This shaft links a bevel gear to a toothed-belt pulley inside a robot's wrist.

Let zero be the inner face of the inner bearing, with positive toward the pulley. Two 608 bearings, 8 mm in the bore, lie from 0 to 7 and from 17 to 24 mm, with a spacer sleeve between. Their outer rings are pressed into a housing, so the shaft must slide through both. The pulley has an 8 mm D bore, starts on the outer bearing at 24 mm, and its end washer seats at 29.5 mm. The bevel gear has the same bore, from −12.5 to −3 mm, with a 0.5 mm shim behind it that sets the mesh. In both bores the flat is 3 mm from the axis. Each bearing ring may be up to 0.15 mm under its width.

Torque peaks at 1.6 N m, in both directions, in grease. Production is 150 robots a year with one such shaft each.

Everything on this shaft is stacked and clamped from its two ends, so it needs one fixed collar and little else. I turn it from bright C45 bar and grind the journals.

The collar is 12 mm across and 2.5 mm long, from −2.5 to 0 mm. The inner bearing rests on one side, the shim and bevel gear on the other. All else is 8 mm in diameter, so bearings and sleeve slide on from the pulley's end.

Flats 1 mm deep at both ends drive the D bores. Taking the flatted end as a 7 mm round with its 3 mm thread, 1.6 N m gives about 25 MPa.

Each end has an M3 thread for a screw and washer. The shaft must stop short of the washer, or nothing is clamped. At the gear 0.2 mm is enough. At the pulley two bearing rings may be 0.3 mm short together, so I leave 0.5 mm and end the shaft at 29 mm.

CAD program (CadQuery, mm):

```python
"""J5 cross shaft, along z, with the pulley toward +z. The brief's zero, the inner face of the inner bearing, is at z = 27."""

import math
import cadquery as cq

PITCH = {3: 0.5, 4: 0.7, 5: 0.8, 6: 1, 8: 1.25, 10: 1.5, 12: 1.75, 16: 2}
LEAD = 0.5  # lead-in chamfer
SHORT, PAIR_SHORT = 0.2, 0.5  # a shaft ends this short of the hub that its end screw clamps; more behind two bearing rings, each of which may be 0.15 under its width
D_FLAT = 1  # depth of a shaft's flat in a D bore
JOURNAL = 8
SHIM = (8.1, 10, 0.5)
CARTRIDGE_Y = (27, 51)
PULLEY_SEAT = 56.5  # the pulley's end washer seats here
MITRE_SEAT = (14.5, 24)


def tapped(size, engaged):
    """A blind thread for a screw that goes in so far, with the tap's lead and the drill's point."""
    depth, core = math.ceil(engaged + 1.6 * PITCH[size]), (size - PITCH[size]) / 2
    end = depth + 2 * PITCH[size]
    return (
        cq.Workplane("XZ")
        .polyline([(0, 0), (size / 2, 0), (size / 2, -depth), (core, -depth), (core, -end), (0, -end - core * math.tan(math.radians(20)))])
        .close()
        .revolve(360, (0, 0), (0, 1))
    )


def shaft_flat(d, z0, z1, depth):
    """The cutter for a flat on a shaft's +x side."""
    return cq.Workplane("XY").box(depth + 0.1, d, z1 - z0, centered=(False, True, False)).translate((d / 2 - depth, 0, z0))


PULLEY_FLAT = (CARTRIDGE_Y[1] - PAIR_SHORT, PULLEY_SEAT - PAIR_SHORT)

start, shoulder, journal = MITRE_SEAT[0] + SHORT, MITRE_SEAT[1] + SHIM[2], JOURNAL / 2
collar = cq.Workplane("XY", origin=(0, 0, shoulder)).circle(6).extrude(CARTRIDGE_Y[0] - shoulder)

result = (
    cq.Workplane("XY", origin=(0, 0, start))
    .circle(journal)
    .extrude(PULLEY_FLAT[1] - start)
    .faces("<Z or >Z")
    .edges()
    .chamfer(LEAD)
    .union(collar)
    .cut(shaft_flat(JOURNAL, start, MITRE_SEAT[1] + SHORT, D_FLAT))
    .cut(shaft_flat(JOURNAL, *PULLEY_FLAT, D_FLAT))
    .cut(tapped(3, 5).rotate((0, 0, 0), (1, 0, 0), 180).translate((0, 0, start)))
    .cut(tapped(3, 5).translate((0, 0, PULLEY_FLAT[1])))
)
```
